- Job: carry the middle phase of a 24 kV cable circuit from its bushing to the switch contact, inside a tank of SF6.
- Datum: centre of the bushing stem's rear end, a 25 mm copper face with an M8 thread 18 mm deep.
- Upper joint: front face of an 8 by 26 mm copper contact with a 9 mm hole, 154 mm above the datum and 92 mm behind it, not offset sideways.
- Front phase: its contact hangs over the stem, with its lower edge 141 mm up. The other phases' links rise 90 mm to each side.
- Current: 630 A; 20 kA for 1 s; 50 kA peak.
- Voltage: 125 kV impulse, so no sharp edge may face the gas.
- Heat leaves mainly through gas and by radiation; the air outside reaches 40 °C.
- Yearly number: 3,600.

One piece of copper bar, 25 by 12 mm, is bent twice on the flat, so the only joints are the two at its ends. With its edges rounded to 4 mm it keeps 286 mm². That is 2.2 A/mm² at 630 A. A fault of 20 kA for 1 s puts 70 A/mm² in it and adds 70² × 2.4×10⁻⁵ / 3.45×10⁻³ ≈ 34 K.

The bar steps back 80 mm; its own thickness makes up the 92 mm between the two contact faces. The level leg is centred 68 mm above the lower hole. Its top is at 74 mm, which leaves 67 mm of gas under the front phase. The bends have a centre-line radius of 25 mm, so 43 mm above the lower hole stays straight and the washer lies flat.

Both ends are rounded like the edges, because a square corner would concentrate the field. The contact faces are silver-plated. Varnish on the rest helps it radiate heat.

The part in CadQuery (millimetres):

```python
"""Middle link. The origin is the centre of the lower hole at half the bar's thickness, 6 mm behind the datum; y runs to the rear, z up."""

import cadquery as cq

CLEAR = {3: 3.2, 4: 4.5, 5: 5.5, 6: 6.6, 8: 9}
SHAFT_Z = 916
PHASE = 80
LUG_DROP = 122
BUSHING_Z = 640
LINK_W = 25
LINK_T = 12
LINK_EDGE = 4
LINK_BEND = 25
LINK_KNEE = 68
LINK_RISE = SHAFT_Z - LUG_DROP - BUSHING_Z

r, half = LINK_W / 2, LINK_T / 2

middle = (
    cq.Workplane("YZ")
    .moveTo(0, 0)
    .lineTo(0, LINK_KNEE - LINK_BEND)
    .tangentArcPoint((LINK_BEND, LINK_BEND))
    .lineTo(PHASE - LINK_BEND, LINK_KNEE)
    .tangentArcPoint((LINK_BEND, LINK_BEND))
    .lineTo(PHASE, LINK_RISE)
)
section = cq.Sketch().rect(LINK_W, LINK_T).vertices().fillet(LINK_EDGE)
link = cq.Workplane("XY").placeSketch(section).sweep(middle)

# the third value is the way the round end turns: down at the foot, up at the head
for y, z, turn in ((0, 0, 1), (PHASE, LINK_RISE, -1)):
    end = (
        cq.Workplane("XY", origin=(0, y, z))
        .moveTo(0, -half)
        .lineTo(r - LINK_EDGE, -half)
        .tangentArcPoint((LINK_EDGE, LINK_EDGE))
        .lineTo(r, half - LINK_EDGE)
        .tangentArcPoint((-LINK_EDGE, LINK_EDGE))
        .lineTo(0, half)
        .close()
        .revolve(180, (0, 0, 0), (0, turn, 0))
    )
    bore = cq.Workplane("XZ", origin=(0, y + half, z)).circle(CLEAR[8] / 2).extrude(LINK_T)
    link = link.union(end).cut(bore)

result = link
```
